A coloured cap crowns each shoulder of a toy robot. It fills a window between the shoulder's front and back shells and must not come off in a child's hands. Datum: the window's centre, 1 mm above its lower end; "along" runs across the robot, outward and 13° down, and heights are square to it.

- Window: a hexagon with 6 mm corners. It runs from -16 to 16 along. Its width is 37.2 mm at the inner end, 36 mm at 7 along, and 20 mm at the outer end. The shells leave 0.1 mm all round.
- Pockets in the shells, 6.2 mm wide and 3.2 mm long, at -16.2 and 16 along. They start at the window's lower end and stop 4.8 and 1.4 mm above the datum.
- Neither window nor pockets have a floor. The shoulder is hollow beneath them, and only slivers of its side walls, under 0.5 mm wide, lie below the cap's rim.
- The shells close on the cap from front and back.
- The same piece should serve both arms.
- Light knocks; 200,000 a year.

Because the shells close round the cap, it needs neither screw nor cement. Two tabs, 3 by 6 mm, reach under the shells at the inner and outer ends and can only be pulled out if the shoulder is opened.

The tabs alone don't hold the cap against a push from above: the pockets have no floor, and the slivers under the rim are too narrow to rely on, so a knock could drive it into the shoulder. The shells' designer is therefore asked to give each shell a shelf 1.2 mm thick under both tabs, 0.1 mm below them, joined to the end wall and running from the parting to the side wall. There is room for it: the arm's clutch lies 4 mm lower. The tabs end level with the cap's rim, so both will come to rest on the shelves. The cap depends on them: as the shells are drawn, it is not held against a push from above, and it must not be made before they have their shelves.

The outline is symmetric front to back, so a half turn takes the cap from the left arm to the right. One injection tool then makes all 200,000.

It is an ABS shell, open underneath: 1.6 mm thick at the top, 1.8 mm in the lower sides, and 2.1 mm where the sides lean in most and under the panel. It rises from 1 mm below the datum to 9.5 mm above. The sides lean in by 0.6 mm up to a height of 4 mm, then by 2.6 mm more. That gives a crisp shoulder line and doubles as draft. The top edge is rounded to 2 mm for small hands, and a panel raised by 0.5 mm breaks up the flat top.

The part in CadQuery (millimetres):

```python
"""Shoulder cap."""

import math
import cadquery as cq

DRAFT = 1.0
RELIEF = 0.5
CAP, CAP_LEVELS = [(-16, -18.6), (7, -18), (16, -10), (16, 10), (7, 18), (-16, 18.6)], [(-1, 0), (4, 0.6), (9.5, 3.2)]
CAP_PANEL = [(-8, -11.5), (6, -11), (10.5, -6), (10.5, 6), (6, 11), (-8, 11.5)]
CAP_TABS = [(-16.2, 4.7), (16, 1.3)]  # along the cap, and top


def tan(degrees):
    return math.tan(math.radians(degrees))


def sketch(points, inset, r, height):
    """The outline of a polygon, moved inward by inset; its corners are rounded by r, less the inset."""
    spots, corners = [cq.Vector(x, y, height) for x, y in points], []
    for k, p in enumerate(spots):
        a, b = (p - spots[k - 1]).normalized(), (spots[(k + 1) % len(spots)] - p).normalized()
        corners.append(p + cq.Vector(-a.y - b.y, a.x + b.x, 0) * (inset / (1 + a.dot(b))))
    wire = cq.Wire.makePolygon(corners, close=True)
    return wire.fillet2D(r - inset, wire.Vertices())


def pad(points, *levels, r):
    """An outline lofted through levels (height, inset)."""
    rings = [sketch(points, inset, r, height) for height, inset in levels]
    return cq.Workplane(obj=cq.Solid.makeLoft(rings, True))


# stands in a window between the shoulder's halves, which trap its two tabs
cap = pad(CAP, *CAP_LEVELS, r=6).faces(">Z").edges().fillet(2)

start, end = CAP_LEVELS[-1][0] - 0.3, CAP_LEVELS[-1][0] + RELIEF
cap = cap.union(pad(CAP_PANEL, (start, 0), (end, (end - start) * tan(40)), r=3))

cap = cap.cut(pad(CAP, *((h - 1.6, inset + 1.6) for h, inset in CAP_LEVELS), r=6))

for u, top in CAP_TABS:
    tab = (
        cq.Workplane("XY", origin=(u, 0, CAP_LEVELS[0][0]))
        .rect(3, 6)
        .extrude(top - CAP_LEVELS[0][0], taper=DRAFT)
    )
    cap = cap.union(tab)

result = cap
```
